An end stop needs its fine adjustment: a screw that holds a soft buffer against a swinging lever. Datum: top face of the holder, depths measured downward.

The holder has an M10 x 1.5 thread, 9 mm deep. A lock nut 3.5 mm high sits on the top face. The buffer's striking face is normally 11.5 mm down. From there the screw must go 3 mm further in and 0.5 mm out, with the nut still fully on it. The buffer has a head 7.8 mm across and 3 mm high, and a stem 5 mm across and 3 mm long with a 5.7 mm barb 1.5 to 2.5 mm from the head. It is fitted first and passes through the thread with the screw. The lever presses with 230 N. Users adjust from above with a 3 mm hexagon key. There are two in each unit, so 2,400 a year.

Working back from the buffer's face, the screw ends 8.5 mm down. It is 17.5 mm long, so 9 mm stands above the holder. With the screw 3 mm in, 6 mm is left for a 3.5 mm nut. With it 0.5 mm out, about 7 mm of full thread still holds.

It is a plain turned part in free-cutting steel, threaded over its whole length and zinc plated. The top has a hexagon socket for the 3 mm key, 3 mm deep, with a drilled pilot below it for the broach's chips.

The lower end has a 5 mm hole, 3 mm deep, with a flat floor. The buffer's stem stands on that floor, so the middle of the buffer is backed as well as its rim. A groove of 5.8 mm diameter in the hole catches the barb. Both ends are chamfered 0.9 mm, which leaves an 8.2 mm face under the buffer's head.

The part in FreeCAD (millimetres):

```python
"""Stop screw. M10 over its whole length; the socket is at z = 0, and the buffer snaps into the other end."""

from math import cos, radians, sin, tan

import FreeCAD as App
import Part
from FreeCAD import Vector

EDGE, LEAD = 0.3, 0.5  # a broken edge, a lead-in
BARB, BARB_GROOVE = 0.35, 1.1  # the buffer's barb snaps into a groove in its seat
STOP_TOP = 30.5
STOP_FACE = 10
STOP_D = 10
STOP_L = 17.5
STOP_SOCKET = 3.05
STOP_SOCKET_L = 3
BUFFER_STEM = 5
BUFFER_L = 6


def drilled(d, depth):
    """A twist drill's hole up from z = 0, with its point."""
    hole = Part.makeCylinder(d / 2, depth)
    point = Part.makeCone(d / 2, 0, d / 2 / tan(radians(59)), Vector(0, 0, depth))
    return hole.fuse(point)


def barb_seat(d, z):
    """Root diameter, place and width of the groove that takes the barb on a stem of diameter d."""
    return d + 2 * BARB + 0.1, z, BARB_GROOVE


BUFFER_HEAD = STOP_TOP - STOP_L - STOP_FACE
BUFFER_SUNK = BUFFER_L - BUFFER_HEAD  # the stem stands on the floor, so that the whole head is backed
BUFFER_CATCH = barb_seat(BUFFER_STEM, STOP_L - BUFFER_SUNK + LEAD)
STOP_PILOT = 3.1

screw = Part.makeCylinder(STOP_D / 2, STOP_L)
screw = screw.makeChamfer(0.9, [e for e in screw.Edges if isinstance(e.Curve, Part.Circle)])

corner = STOP_SOCKET / 2 / cos(radians(30))
hexagon = [Vector(corner * cos(radians(60 * k)), corner * sin(radians(60 * k)), 0) for k in range(6)]
socket = Part.Face(Part.makePolygon(hexagon + hexagon[:1])).extrude(Vector(0, 0, STOP_SOCKET_L))
screw = screw.cut(socket)
screw = screw.cut(drilled(STOP_PILOT, STOP_SOCKET_L + 1))

seat = Part.makeCylinder(BUFFER_STEM / 2, BUFFER_SUNK, Vector(0, 0, STOP_L - BUFFER_SUNK))
countersink = Part.makeCone(BUFFER_STEM / 2, BUFFER_STEM / 2 + EDGE, EDGE, Vector(0, 0, STOP_L - EDGE))
root, z, width = BUFFER_CATCH
groove = Part.makeCylinder(root / 2, width, Vector(0, 0, z))
screw = screw.cut(seat).cut(countersink).cut(groove)

result = screw.removeSplitter()
Part.show(result)
```
